This part joins a paint roller's grip to its turning sleeve and is the sleeve's axle. Measured from the point where the grip's axis crosses the sleeve's axis at a right angle, the sleeve is 200 mm long, 76 mm across and centred, with 0.5 mm of float each way. It slides on from the free end and runs in two 8.25 mm bores centred 80 mm to each side. Its spring clamp needs a plain 8 mm rod from 86 to 93 mm out, and a stop stands at 99.5 mm. The near end cap's face is at 101.5 mm, with a hollow 28 mm wide that narrows to 10.5 mm at 6 mm depth. The plastic grip is moulded round the part from 107 mm up its axis, with room for an anchor 18 mm wide that ends by 148 mm. Loads are 50 N at the sleeve's middle, and 200 N pull and 3 N m twist at the grip. It meets wet paint and rinsing; 300,000 are needed a year.

The clamp and bearings want a plain 8 mm rod, and one rod can do the whole job. I bend it from S355 wire and zinc plate it against rinsing.

The leg stands 110 mm off the grip's axis and the arm slopes 10 degrees, which clears the sleeve's corner by about 3 mm. Outside the grip no point is more than 118 mm from the load: 50 × 118 / 50.3 = 117 MPa, a third of yield. All three bends have a 12 mm centreline radius and lie in one plane, so one former makes them.

The axle ends at 99 mm, 0.5 mm short of the stop. A 1.5 mm chamfer leaves a 5 mm nose to find the bores and the clamp.

In the grip the end is hammered to 15.7 × 3.2 mm over 13 mm, which keeps the wire's 50 mm² of section. Its wings give about 25 mm² against pull, so the plastic sees 8 MPa at 200 N, and the flat stops the twist.

CAD program (CadQuery, mm):

```python
"""Frame wire. The axle is the plain 8 mm rod that push-on sleeves are made for."""

from math import radians, tan
import cadquery as cq

WIRE_D = 8
SLEEVE_L = 200
WALL = 1.5
WEB = 2
FLOAT = 1
PAD_Z = WALL - WEB
BEND_R, ARM_ANGLE, GRIP_Z = 12, 10, 105
REACH, LEG = 110, 44
SHANK_IN, TIP_CHAMFER = 42, 1.5
FLAT_L, FLAT_W, FLAT_T, FLAT_RUN = 13, 15.7, 3.2, 9.6  # the shank's end, hammered flat to key it in the grip
TIP_X = SLEEVE_L / 2 + PAD_Z - FLOAT / 2
FRAME_PATH = [(0, 0, GRIP_Z + SHANK_IN), (0, 0, LEG + REACH * tan(radians(ARM_ANGLE))), (-REACH, 0, LEG), (-REACH, 0, 0), (TIP_X, 0, 0)]

flat_z = GRIP_Z + SHANK_IN - FLAT_L
path = cq.Wire.makePolygon([(0, 0, flat_z - FLAT_RUN), *FRAME_PATH[1:]]).fillet(BEND_R)
wire = (
    cq.Workplane("XY", origin=(0, 0, flat_z - FLAT_RUN))
    .circle(WIRE_D / 2)
    .sweep(path)
    .faces(">X")
    .edges()
    .chamfer(TIP_CHAMFER)
)

shank = cq.Sketch().rect(WIRE_D - 0.05, WIRE_D - 0.05).vertices().fillet(WIRE_D / 2 - 0.05).reset()
flat = cq.Sketch().rect(FLAT_T, FLAT_W).vertices().fillet(0.1).reset()
taper = (
    cq.Workplane("XY", origin=(0, 0, flat_z - FLAT_RUN))
    .placeSketch(shank, flat.moved(cq.Location((0, 0, FLAT_RUN))))
    .loft(ruled=True)
)
flat_end = cq.Workplane("XY", origin=(0, 0, flat_z)).placeSketch(flat).extrude(FLAT_L)

result = wire.union(taper).union(flat_end)
```
